This is the rear skin of a humanoid robot's torso: one a year, painted white, and the technician's way in. It must come off straight to the rear with the head in place.

Heights are from the floor, depths from the shoulder axis, positive to the rear. The skin meets the chest along a cross seam at depth -10, and the side panels along its flanks. A 10 mm rubber piping fills every seam. On the flanks the skin's own edge has a half width of 157 mm at 1,190 height, 186 at 980, 125 at 745 and 103 at 700; the middle of the piping lies 3.8 mm outside it.

The neck's bellows, 92 mm in diameter, stands at depth 40 and rises through the top. Ahead of it a separate filler, 99 mm wide and glued to the chest, closes the top; it stays on the robot when the back comes off. A separate service panel with switches and sockets is glued in from inside; its recess is 170 × 180 mm, centred at 1,005, and its screws hold the whole back to the frame. The skin carries only itself and a visitor's hand.

A curved skin about 370 mm wide and 530 mm high, made once, suits vacuum forming: a plug is cheap to rout, and the painted face comes out in one piece. I use ABS with a 3 mm wall. The shape bulges to the rear without undercuts and lifts off its plug.

The router then trims the outline. Along the cross seam the edge stops 3.8 mm from the seam's middle, so the 10 mm piping overlaps it and hides the cut.

The neck decides the top. A 100 mm hole gives the bellows 4 mm all round, but a closed hole would trap the shell under the head. So a slot of the same width runs from the hole to the front edge, and the back slides off to the rear.

The 170 × 180 mm opening for the service panel has 10 mm corners. No screw goes through the skin itself.

CAD program (FreeCAD, mm):

```python
"""Back shell."""

import math
import FreeCAD as App
import Part
from FreeCAD import Vector

WALL = 3
TRIM_D = 10  # rubber piping on the torso's seams
CROWN_X = 200
SEAM_Y = -10
BACK_ROWS = ((-28, 1216, 0, -55), (8, 1211, 0, -55), (48, 1199, -6, -53), (86, 1173, -18, -42), (118, 1128, -28, -25), (138, 1064, -32, -10), (143, 985, -32, 0),
             (134, 900, -36, 10), (111, 820, -44, 24), (76, 752, -44, 44), (30, 703, -24, 66), (-32, 668, 0, 80))
BACK_EDGE = ((156, 1240), (157, 1190), (166, 1150), (176, 1110), (184, 1054), (186, 980), (176, 890), (151, 800), (125, 745), (103, 700), (74, 640))
NECK_Y, PITCH_Z = 40, 1335
SERVICE_Z = 1005
SERVICE_W = 170
SERVICE_H = 180
BELLOWS_D = 92
NECK_OPENING = BELLOWS_D + 8
NECK_SLOT_Z = 1189
DECK_Z = 1160


def steps(a, b, count):
    return [a + (b - a) * k / count for k in range(count + 1)]


def batten(rows):
    """A fair curve through the rows of a table: a function of the first column that gives the others."""
    keys, values = [r[0] for r in rows], [r[1:] for r in rows]
    h = [b - a for a, b in zip(keys, keys[1:])]
    bend = [[0.0] * len(values[0]) for _ in rows]
    for _ in range(40):
        for i in range(1, len(rows) - 1):
            bend[i] = [(6 * ((c - b) / h[i] - (b - a) / h[i - 1]) - h[i - 1] * p - h[i] * q) / (2 * (h[i - 1] + h[i]))
                       for a, b, c, p, q in zip(*values[i - 1:i + 2], bend[i - 1], bend[i + 1])]

    def at(key):
        i = min(max(sum(k <= key for k in keys) - 1, 0), len(h) - 1)
        t = (key - keys[i]) / h[i]
        return [a + (b - a) * t - h[i] ** 2 / 6 * t * (1 - t) * ((2 - t) * p + (1 + t) * q)
                for a, b, p, q in zip(values[i], values[i + 1], bend[i], bend[i + 1])]
    return at


back_line = batten([(k, *r) for k, r in enumerate(BACK_ROWS)])


def back_skin(u, v):
    y, z, fall_y, fall_z = back_line(v)
    out = (u / CROWN_X) ** 2
    return Vector(u, y + fall_y * (out + 2 * out * out) / 3, z + fall_z * out)


def under(skin, u, v, depth):
    """The point that lies depth under a skin."""
    if not depth:
        return skin(u, v)
    e = 0.01
    along = skin(u + e, v) - skin(u - e, v)
    across = skin(u, v + e) - skin(u, v - e)
    return skin(u, v) - along.cross(across).normalize() * depth


def surface(rows):
    face = Part.BSplineSurface()
    face.approximate(Points=rows, DegMin=3, DegMax=3, Continuity=2, Tolerance=0.03, ParamType="ChordLength")
    return face.toShape()


FAR = 600


def inside(depth):
    """All that lies in front of the back's skin, from depth under it."""
    us, vs = steps(-200, 200, 12), steps(0, len(BACK_ROWS) - 1, 33)
    return surface([[under(back_skin, u, v, depth) for u in us] for v in vs]).extrude(Vector(0, -FAR, 0))


SEAM_GAP = TRIM_D / 2 - 1.2  # from the middle of the piping to a panel's edge


def edge_points(edge, count=40):
    """Points at even distances along an edge table."""
    run = [0]
    for a, b in zip(edge, edge[1:]):
        run.append(run[-1] + math.dist(a, b))
    line = batten([(s, *p) for s, p in zip(run, edge)])
    return [line(s) for s in steps(0, run[-1], count)]


def spline(points):
    curve = Part.BSplineCurve()
    curve.interpolate(points)
    return curve.toShape()


def back_outline():
    y = SEAM_Y + SEAM_GAP
    half = [Vector(x, y, z) for x, z in edge_points(BACK_EDGE)]
    other = [Vector(-p.x, y, p.z) for p in half]
    return Part.Face(Part.Wire([spline(half), Part.makeLine(half[-1], other[-1]), spline(other), Part.makeLine(other[0], half[0])]))


def opening(w, h, r, z):
    """A rounded rectangle, centred at height z, that runs through along y."""
    box = Part.makeBox(w, 2 * FAR, h, Vector(-w / 2, -FAR, z - h / 2))
    return box.makeFillet(r, [e for e in box.Edges if e.BoundBox.YLength > FAR])


back = back_outline().extrude(Vector(0, FAR, 0))
back = back.common(inside(0)).cut(inside(WALL))
back = back.cut(opening(SERVICE_W, SERVICE_H, 10, SERVICE_Z))
back = back.cut(Part.makeCylinder(NECK_OPENING / 2, PITCH_Z - DECK_Z, Vector(0, NECK_Y, DECK_Z)))
back = back.cut(opening(NECK_OPENING, 60, 8.5, NECK_SLOT_Z + 30))  # the back slides off past the neck

result = back.removeSplitter()
Part.show(result)
```
